The long edges of a folding solar panel are layered from cloth, foam, board and film, 4.5 mm thick in all (along the upper edge a 1.5 mm hollow takes the foam's place), and need closing against fraying, showers and knocks. One piece covers a pair of panels: from the first panel's outer end at x = 0, the panels run to 346 and from 361 to 707 mm, the 15 mm between them being a cloth fold that must still bend through 180 degrees. At the outer end it must finish flush with the short side's edging, which stands out 2.75 mm; at the other end the next length begins at x = 699. Live conductors lie 9 mm in from the edge, a hanging loop near the outer end pulls with 20 N, and 80,000 pieces are needed a year.

A stiff edge profile could not follow the fold, so this is polyester tape, 0.5 mm thick, folded hot into a U and sewn through.

It laps each face by 8 mm. That gives the seam a hold on the rim and stops 1 mm short of the conductors. Pulled snug against the square rim, though, the same tape laps over 9 mm and can cover them, so the seam is gauged from the panel's edge, not the tape's: 5 mm in, which is 4 mm clear of the conductors. Round the 4.5 mm edge the tape makes a half circle, which brings its cut width to 2 x 8 + 2.5 pi = 24 mm.

The length is 701.75 mm, from 2.75 mm beyond the outer end, flush with the short side's edging, to x = 699, where the next length takes over. The section is the same as far as the corner, so the tape is folded without any trimming to shape. Ending there as an open U, it would leave the last 8 mm of the short side's rim open to showers and fraying. So the tape runs on uncut round the corner, folded there to a mitre, and covers those 8 mm before it becomes the short side's edging; it likewise runs on past x = 699. This piece's share of the one run is 701.75 + 2.75 + 8 = 712.5 mm. The tuck under the mitre, which isn't drawn, adds two layers of tape, 1 mm, to each face at the corner. Both faces are alike, so the same piece turned over fits the corners of the other hand.

The model, in CadQuery:

```python
"""Edge binding.

x = 0 is the middle of its length, 348.125 mm from the first panel's outer end;
y = 0 is the panel's long edge, with y pointing outward, and z = 0 is mid-thickness.
"""

import cadquery as cq

CLOTH = 0.5
FOAM = 1.5
BOARD_T = 1.2
EVA = 0.55
FILM = 0.2
Z_BOARD = CLOTH + FOAM
Z_MELT = Z_BOARD + BOARD_T + EVA
COVER = Z_MELT + EVA + FILM
EDGE_R = COVER / 2 + CLOTH
PANEL_W = 346
LAP = 8  # binding and fold tapes over the laminate's rim
NARROW_GAP = 15
PAIR_W = 2 * PANEL_W + NARROW_GAP
length = PAIR_W - LAP + EDGE_R
lap = LAP
inside = COVER

inner_r = inside / 2
outer_r = inner_r + CLOTH

tape = (
    cq.Workplane("YZ")
    .moveTo(-lap, outer_r)
    .lineTo(0, outer_r)
    .threePointArc((outer_r, 0), (0, -outer_r))
    .lineTo(-lap, -outer_r)
    .lineTo(-lap, -inner_r)
    .lineTo(0, -inner_r)
    .threePointArc((inner_r, 0), (0, inner_r))
    .lineTo(-lap, inner_r)
    .close()
    .extrude(length / 2, both=True)
)

# At the outer end the tape turns the panel's corner in a mitre, and covers the short side's rim
# as far as its edging; the tuck under the mitre isn't drawn.
corner_x = EDGE_R - length / 2
beyond_mitre = (
    cq.Workplane("XY")
    .polyline([(corner_x, 0), (corner_x - lap, lap), (corner_x - lap, -lap), (corner_x, -lap)])
    .close()
    .extrude(lap, both=True)
)
short_side = tape.rotate((corner_x, 0, 0), (corner_x - 1, 1, 0), 180)

result = tape.cut(beyond_mitre).union(short_side.intersect(beyond_mitre))
```
